On top of a rover's square mast, this piece holds the motor that turns the camera head. Heights are from the post's top edge.
- The post is 55 mm square outside and 51 mm inside. Clearance holes for M3 go through its left and right flanks, 18 mm to each side of the middle and 11 mm down.
- The motor is Ø46 and 46 mm long, and hangs upright inside the post. Its face lies 1 mm above the edge, with a Ø30 pilot and four M3 threads on a Ø38 circle.
- The turning head has a Ø46 foot whose underside is 7 mm above the motor's face. Nothing may touch it.
- The head weighs about 1.2 kg.
- The motor must come out with the cap once the head is off.
- Make one a year.

The cap joins a round motor to a square post, so it is milled from one block of 6061-T6: a 57 mm square plate, 6 mm thick, over a 50.8 mm square spigot, 22 mm long.

A Ø46.5 bore from below takes the motor and leaves a 5 mm plate over its face. The plate has a Ø30 bore for the pilot and four screw holes. Low M3 button heads are 1.65 mm high, so plate and heads reach 6.65 mm, just under the turning foot at 7 mm. With a 5.5 mm plate the heads would rub.

The bore leaves only 2.2 mm of wall in the middle of each flank. The side threads lie 18 mm off the middle, where the corner is about 10 mm thick and gives each M3 screw some 7 mm of thread.

Spigot and motor seat are cut in one set-up, so the motor stands square to the post.

The model, in CadQuery:

```python
"""Mast cap. z from the post's top. The pan actuator hangs in it."""

import cadquery as cq

LEAD_IN = 0.5
PITCH = {2: 0.4, 3: 0.5, 4: 0.7, 5: 0.8, 6: 1, 8: 1.25}
CLEAR = {2: 2.4, 3: 3.4, 4: 4.5, 5: 5.5, 6: 6.6, 8: 9}
LARGE = dict(d=46, pilot=30, pcd=38, m=3, plate=5)  # the motor; plate: the cap's thickness over its face
POST_W = 55
POST_WALL = 2
SPIGOT_L = 22
POST_SCREW = (18, 11)
MAST_CAP_T = 6
SIGNS = (-1, 1)


def tapped(plane, points, m, depth):
    """Blind threads, drilled three pitches deeper. A negative depth goes against the plane's normal."""
    way = 1 if depth > 0 else -1
    thread = plane.pushPoints(points).circle(m / 2).extrude(depth)
    drill = plane.pushPoints(points).circle(round(m - PITCH[m], 1) / 2).extrude(depth + way * 3 * PITCH[m])
    return thread.union(drill)


SPIGOT_W = POST_W - 2 * POST_WALL - 0.2

spigot = cq.Workplane("XY").rect(SPIGOT_W, SPIGOT_W).extrude(-SPIGOT_L).edges("|Z").fillet(3)

cap = (
    cq.Workplane("XY")
    .rect(POST_W + 2, POST_W + 2)
    .extrude(MAST_CAP_T)
    .edges("|Z")
    .fillet(2)
    .union(spigot)
)

# A bore with a lead-in.
cap = (
    cap.faces("<Z")
    .workplane(origin=(0, 0, -SPIGOT_L))
    .hole(LARGE["d"] + 0.5, SPIGOT_L + MAST_CAP_T - LARGE["plate"])
    .faces("<Z")
    .edges(cq.selectors.RadiusNthSelector(-1))
    .chamfer(LEAD_IN)
)

# From the plate's outside: the pilot's bore and four screw holes.
cap = (
    cap.faces(">Z")
    .workplane(origin=(0, 0, MAST_CAP_T))
    .hole(LARGE["pilot"], LARGE["plate"])
    .faces(">Z")
    .workplane(origin=(0, 0, MAST_CAP_T))
    .polarArray(LARGE["pcd"] / 2, 45, 360, 4)
    .hole(CLEAR[LARGE["m"]], LARGE["plate"])
)

# Screws on both flanks of the post.
for j in SIGNS:
    flank = cq.Workplane("XZ", origin=(0, j * POST_W / 2, -POST_SCREW[1]))
    cap = cap.cut(tapped(flank, [(i * POST_SCREW[0], 0) for i in SIGNS], 3, j * 9))

result = cap
```
